- Top cover of the right shoulder of a driverless stacker, looking forward; it is also the shoulder's upper flange.
- Distances are from the centre line, rearward from the shoulder front, and up from the floor.
- It starts at the mast wall's outer face, 420 out, and ends flush with the side at 800.
- Its top is level at 255 out to 630, then falls at 21°, as the front plate below it does.
- Bulkhead: front face 258 back. The side plate turns inward at 45° from (800 out, 170 back) to (712 out, 258 back).
- Leg load pushes up to 46 kN rearward through it.
- People may step on it. 150 a year.

As a flange, the lid needs little strength: at the bulkhead, where it is narrowest, 46 kN over about 298 x 8 mm is 19 MPa. So S235 will do, and 8 mm gives a solid edge for welding and for a foot.

I laser cut one blank and bend it once, at 630 mm from the centre, by 21° on a 12 mm inside radius. Two flat plates would need a seam along that ridge, right across the top of the shoulder.

The blank is 258 mm deep, from the shoulder front to the bulkhead. Its outer rear corner is cut off to follow the side plate's turn. The inner edge butts against the mast wall, and the outer edge lies over the side plate, which ends beneath it.

CAD program (CadQuery, mm):

```python
"""Far shoulder lid."""

import math
import cadquery as cq

HALF_WIDTH = 800
SHOULDER_T = 8
BEND_R = 12
SHOULDER_TOP, SHOULDER_KNEE, SHOULDER_SLOPE, SHOULDER_CORNER_Y = 255, 630, 21, 170
BULKHEAD_Y = 258
WING_X = HALF_WIDTH - (BULKHEAD_Y - SHOULDER_CORNER_Y)
BAY_X, BAY_T = 400, 20


def polar(r, angle):
    return r * math.cos(math.radians(angle)), r * math.sin(math.radians(angle))


def over_lid(x):
    return SHOULDER_TOP - (x - SHOULDER_KNEE) * math.tan(math.radians(SHOULDER_SLOPE))


cos, sin = polar(1, SHOULDER_SLOPE)
slope = cq.Plane(origin=(HALF_WIDTH, 0, over_lid(HALF_WIDTH)), xDir=(cos, 0, -sin), normal=(sin, 0, cos))
inner_knee = SHOULDER_KNEE - SHOULDER_T * math.tan(math.radians(SHOULDER_SLOPE / 2))

lid = (
    cq.Workplane("XZ")
    .polyline([
        (BAY_X + BAY_T, SHOULDER_TOP),
        (SHOULDER_KNEE, SHOULDER_TOP),
        (HALF_WIDTH, over_lid(HALF_WIDTH)),
        (HALF_WIDTH - SHOULDER_T * sin, over_lid(HALF_WIDTH) - SHOULDER_T * cos),
        (inner_knee, SHOULDER_TOP - SHOULDER_T),
        (BAY_X + BAY_T, SHOULDER_TOP - SHOULDER_T),
    ])
    .close()
    .extrude(-BULKHEAD_Y)
    .edges(cq.selectors.NearestToPointSelector((SHOULDER_KNEE, BULKHEAD_Y / 2, SHOULDER_TOP)))
    .fillet(BEND_R + SHOULDER_T)
    .edges(cq.selectors.NearestToPointSelector((inner_knee, BULKHEAD_Y / 2, SHOULDER_TOP - SHOULDER_T)))
    .fillet(BEND_R)
)

corner = (
    cq.Workplane(slope)
    .polyline([(0, SHOULDER_CORNER_Y), (0, BULKHEAD_Y), ((WING_X - HALF_WIDTH) / cos, BULKHEAD_Y)])
    .close()
    .extrude(-SHOULDER_T)
)

result = lid.cut(corner).mirror("YZ")
```
